The thumb meets this bright, metal-look piece at the pen's rear end, and 2,000,000 a year must go on without being turned to a set angle. Measured from its front rim toward the thumb, it fits over a split plunger stem, 5.2 mm across and 6 mm long, with two crescent barbs 0.45 mm proud, their catching faces at 3.4 mm and their tips ending at 5.2 mm. It slides in a collar bored 8.9 mm whose end lies 6 mm from the rim at rest, travels 6.5 mm, and then stops with its rim on a flat ring of 6.5 mm bore, where a careless user may lean with 60 N.

The look asks for chrome, so it is moulded in ABS and plated. At 8.6 mm across it runs with 0.15 mm a side in the collar. It is 16 mm long, so 10 mm shows at rest and 3.5 mm is still proud at full press.

The 5.1 mm bore grips the stem 0.1 mm tight. Two hooks inside the rim hold the barbs. Behind them, two windows and the relief beside the hooks join into a ring groove, and because the barbs are wider than the gaps between the hooks, any angle holds. The windows end 5.4 mm from the rim, so they stay hidden in the collar.

The rim meets the stop over about 22 mm², and 60 N gives 2.7 MPa. A recess 0.8 mm deep in the rim's side keeps the gate's stub off the collar's bore. The thumb end is bevelled 0.8 mm and slightly domed.

CAD program (CadQuery, mm):

```python
"""Button. The plunger's barbs are wider than the gaps between its hooks, so it snaps on at any angle"""

from math import radians, tan
import cadquery as cq

DRAFT_ANGLE = 0.6
ROOT_R = 0.2
PLAY = 0.15
CLOSE_PLAY = 0.1
TIGHT = 0.05
GATE_SINK, GATE_ROOM = 0.8, 1.2  # room over a gate's stub of 0.5 at most, and the length of its recess
DRAFT = tan(radians(DRAFT_ANGLE))
BUTTON_R = 4.3
BUTTON_BEVEL = 0.8
BUTTON_DOME = 0.3
BUTTON_L, BUTTON_TOP, STEM_R, STEM_L = 16, 1.4, 2.6, 6
BARB_AT = 3.4
BARB_L = 1.8
BARB_H = 0.5
WINDOW_W, WINDOW_L = 4.2, BARB_L + 4 * CLOSE_PLAY  # always inside the collar


def hook_reliefs():
    """The room beside the button's two hooks, which joins their windows into a ring groove"""
    outline = (
        cq.Sketch()
        .circle(STEM_R + BARB_H + PLAY)
        .rect(2 * BUTTON_R, WINDOW_W - 2 * ROOT_R, mode="s")
    )
    return cq.Workplane("XY").placeSketch(outline).extrude(BARB_AT + BARB_L + CLOSE_PLAY, taper=DRAFT_ANGLE)


edge, floor = BUTTON_L - BUTTON_DOME, BUTTON_L - BUTTON_TOP
side_r, bore_r = BUTTON_R - DRAFT * edge, STEM_R - TIGHT
top_r = side_r - BUTTON_BEVEL
dome_r = (top_r**2 + BUTTON_DOME**2) / (2 * BUTTON_DOME)

button = (
    cq.Workplane("XZ")
    .moveTo(0, floor)
    .lineTo(bore_r - DRAFT * (floor - STEM_L), floor)
    .lineTo(bore_r, STEM_L)
    .lineTo(bore_r, 0)
    .lineTo(BUTTON_R, 0)
    .lineTo(side_r, edge - BUTTON_BEVEL)
    .lineTo(top_r, edge)
    .radiusArc((0, BUTTON_L), -dome_r)
    .close()
    .revolve(360, (0, 0, 0), (0, 1, 0))
)
button = button.edges(cq.selectors.NearestToPointSelector((0, 0, floor))).fillet(ROOT_R)
button = button.faces("<Z").edges(cq.selectors.RadiusNthSelector(0)).fillet(ROOT_R)

# windows for the barbs
windows = (
    cq.Workplane("XY")
    .box(2 * BUTTON_R, WINDOW_W, WINDOW_L)
    .edges("|X")
    .fillet(ROOT_R)
    .translate((0, 0, BARB_AT + BARB_L / 2))
)
button = button.cut(windows).cut(hook_reliefs())

# gate recess
gate = cq.Workplane("XY", origin=(BUTTON_R, 0, 0)).box(2 * GATE_SINK, 2 * BUTTON_R, 2 * GATE_ROOM)
button = button.cut(gate)

result = button
```
